- Keeps a wafer stage's heat in its heater plate and out of the aluminium body and lift below.
- Datum: stage axis.
- Above: the heater plate, 136 across, up to 50 K warmer than the body. Its heater gives 229 W.
- Below: the flat floor of a 141 pocket.
- Four M4 screws pass from plate to body on radius 61, at 28°, 118°, 208° and 298°. A 5 mm pin stands in the middle.
- Heater leads, a cut-out, a sensor and an earth screw hang from the plate through a window in the floor: x ±25, y −66 to −12.
- Load: up to 1,000 N of tape pull, pressing down, and the screws' clamping. The plate must stay level.
- Heat: 70 °C in use; the cut-out opens at 100 °C.
- Quantity: 60 a year.

This disc has to block heat and still be a firm, level seat. Foam would insulate better but give way under the screws. G10 glass laminate stays stiff at 100 °C and conducts only about 0.3 W/m K.

It is 6 mm thick and covers about 11,700 mm². At 50 K it passes 0.3 × 0.0117 × 50 / 0.006 ≈ 29 W of the heater's 229. The tape's pull presses on it with only 1,000 / 11,700 ≈ 0.09 MPa.

The disc is routed from sheet, which already has an even thickness, so its faces need no machining. Its 136 diameter matches the plate's.

The opening for the leads is a notch 50 wide, open to the rim. A closed window would leave 2 mm of material at its middle and break through the edge at its corners.

The screw holes are 4.5 and the centre hole 5.5. The pin thus centres the plates, and the disc only has to clear it.

The model, in FreeCAD:

```python
"""Insulator."""

import math
import FreeCAD as App
import Part
from FreeCAD import Vector


def polar(r, angle):
    return r * math.cos(math.radians(angle)), r * math.sin(math.radians(angle))


def circle_of(r, count, start=0):
    return [polar(r, start + k * 360 / count) for k in range(count)]


CLEAR = {3: 3.4, 4: 4.5, 5: 5.5, 6: 6.6, 8: 9}
CORNER = 6  # the radius in milled windows
DOWEL_D = 5
HEATER_PLATE_D = 136
INSULATOR_T = 6
HEATER_PLATE_SCREWS = circle_of(61, 4, 28)
WIRE_WINDOW_AT, WIRE_WINDOW = (0, -39), (50, 54)


def drill(shape, places, d, deep):
    return shape.cut([Part.makeCylinder(d / 2, deep, Vector(x, y, 0)) for x, y in places])


# The disc's outline, with the wire window open to the rim
r = HEATER_PLATE_D / 2
side = WIRE_WINDOW[0] / 2
top = WIRE_WINDOW_AT[1] + WIRE_WINDOW[1] / 2
rim = -math.sqrt(r**2 - side**2)
cx, cy = side - CORNER, top - CORNER
mx, my = polar(CORNER, 45)

outline = Part.Wire([
    Part.Arc(Vector(side, rim, 0), Vector(0, r, 0), Vector(-side, rim, 0)).toShape(),
    Part.makeLine(Vector(-side, rim, 0), Vector(-side, cy, 0)),
    Part.Arc(Vector(-side, cy, 0), Vector(-cx - mx, cy + my, 0), Vector(-cx, top, 0)).toShape(),
    Part.makeLine(Vector(-cx, top, 0), Vector(cx, top, 0)),
    Part.Arc(Vector(cx, top, 0), Vector(cx + mx, cy + my, 0), Vector(side, cy, 0)).toShape(),
    Part.makeLine(Vector(side, cy, 0), Vector(side, rim, 0)),
])

disc = Part.Face(outline).extrude(Vector(0, 0, INSULATOR_T))
disc = drill(disc, HEATER_PLATE_SCREWS, CLEAR[4], INSULATOR_T)
disc = drill(disc, [(0, 0)], CLEAR[DOWEL_D], INSULATOR_T)

result = disc
Part.show(result)
```
